- Seals the power lead's outlet on a servo motor to IP65.
- Datum: the flat on the housing, at the centre of the outlet cover; x runs forward, z up.
- Housing: a wire slot 16 mm across and 4 mm along the motor, centred at x −7.5.
- Cover: rim 25 mm long and 26.6 mm wide, stopping 1.0 mm above the flat. Two round stops of 4.6 mm stand at x 1.2, y ±9.5.
- Cable: 7 mm, axis at z 7, leaving forward. The cover surrounds it with a round-topped pocket of 5.2 mm radius, x 6.4 to 11.4, open below; its front opening is open below too.
- The frame may reach 115 °C at full load in hot air; usually it is cooler.
- The maker needs 20,000 a year, at low cost.

Water has two ways in, under the rim and along the cable, and they meet below the cable. One moulded piece closes both without a joint between gasket and bush.

- The gasket is 1.3 mm thick and squeezed to 1.0 mm, 23%. Holes let the cover's stops land on the metal, so the screws cannot overpress it.
- The bush has a radius of 5.6 mm in a pocket of 5.2 mm. Its 2.1 mm of rubber is pressed to 1.7 mm, which grips the cable all round.
- A block under the cable fills the open foot of the cover's front opening.
- A 17 × 6 mm window clears the wire slot.
- It is press-moulded, parted on the gasket's underside; a slide with a pin forms the bush's front and the 7 mm hole.

NBR is cheap and seals well, but is usually kept below 100 °C. Long running at full load in hot air will age it early.

The model, in FreeCAD:

```python
"""Power seal. Gasket and cable bush in one; the collar of the cover squeezes the bush all round on the cable."""

import math

import FreeCAD as App
import Part
from FreeCAD import Vector

DRAFT = 1
Z_REAR = -88
POWER_L, POWER_W, POWER_H, POWER_WALL = 25, 26.6, 13.5, 1.8
Z_POWER = Z_REAR + POWER_L / 2
POWER_SCREW_AT = 1.2
POWER_SCREW_SPAN = 19
POWER_CABLE = 7
POWER_CABLE_H = 7
POWER_GASKET_T = 1.3
WIRE_SLOT_L, WIRE_SLOT_W, Z_WIRE_SLOT = 16, 4, -83
POWER_SCREWS = [(POWER_SCREW_AT, side * POWER_SCREW_SPAN / 2) for side in (1, -1)]
POWER_STOP_D = 4.6
BUSH_X = (6.7, 11.2)
BUSH_SEAT_R = 5.2
BUSH_SQUEEZE = 0.4


def rounded_plate(x, length, width, height, r):
    """A plate centred on (x, 0), with rounded upright edges."""
    box = Part.makeBox(length, width, height, Vector(x - length / 2, -width / 2, 0))
    upright = [e for e in box.Edges if abs(e.CenterOfMass.z - height / 2) < 1e-6]
    return box.makeFillet(r, upright)


def drafted_block(x, length, width, height):
    """A block centred on (x, 0), narrower towards its top by the draft."""
    d = height * math.tan(math.radians(DRAFT))
    a, b = length / 2, width / 2
    # a wedge tapers along y, so it is stood up
    block = Part.makeWedge(-a, 0, -b, -b + d, -a + d, a, height, b, b - d, a - d)
    block.rotate(Vector(0, 0, 0), Vector(1, 0, 0), 90)
    block.translate(Vector(x, 0, 0))
    return block


def arch(r, x0, x1, flare):
    """A round-topped block about the power cable, wider by the flare at its foot."""
    foot_l, foot_r = Vector(0, -r - flare, 0), Vector(0, r + flare, 0)
    top_l, top_r = Vector(0, -r, POWER_CABLE_H), Vector(0, r, POWER_CABLE_H)
    profile = Part.Wire([
        Part.LineSegment(foot_l, foot_r).toShape(),
        Part.LineSegment(foot_r, top_r).toShape(),
        Part.Arc(top_r, Vector(0, 0, POWER_CABLE_H + r), top_l).toShape(),
        Part.LineSegment(top_l, foot_l).toShape(),
    ])
    block = Part.Face(profile).extrude(Vector(POWER_L, 0, 0))
    return block.common(drafted_block((x0 + x1) / 2, x1 - x0, POWER_W, POWER_H))


seal = rounded_plate(0, POWER_L, POWER_W, POWER_GASKET_T, 0.5)
seal = seal.cut(rounded_plate(Z_WIRE_SLOT - Z_POWER + 0.5, WIRE_SLOT_W + 2, WIRE_SLOT_L + 1, POWER_GASKET_T, 1.5))
for x, y in POWER_SCREWS:
    seal = seal.cut(Part.makeCylinder(POWER_STOP_D / 2 + 0.05, POWER_GASKET_T, Vector(x, y, 0)))

seal = seal.multiFuse([
    arch(BUSH_SEAT_R + BUSH_SQUEEZE, *BUSH_X, 0.5),
    drafted_block(POWER_L / 2 - POWER_WALL, 2 * POWER_WALL - 0.4, POWER_CABLE + 0.8, POWER_CABLE_H - 2),
]).removeSplitter()
seal = seal.cut(Part.makeCylinder(POWER_CABLE / 2, POWER_L, Vector(0, 0, POWER_CABLE_H), Vector(1, 0, 0)))

result = seal.removeSplitter()
Part.show(result)
```
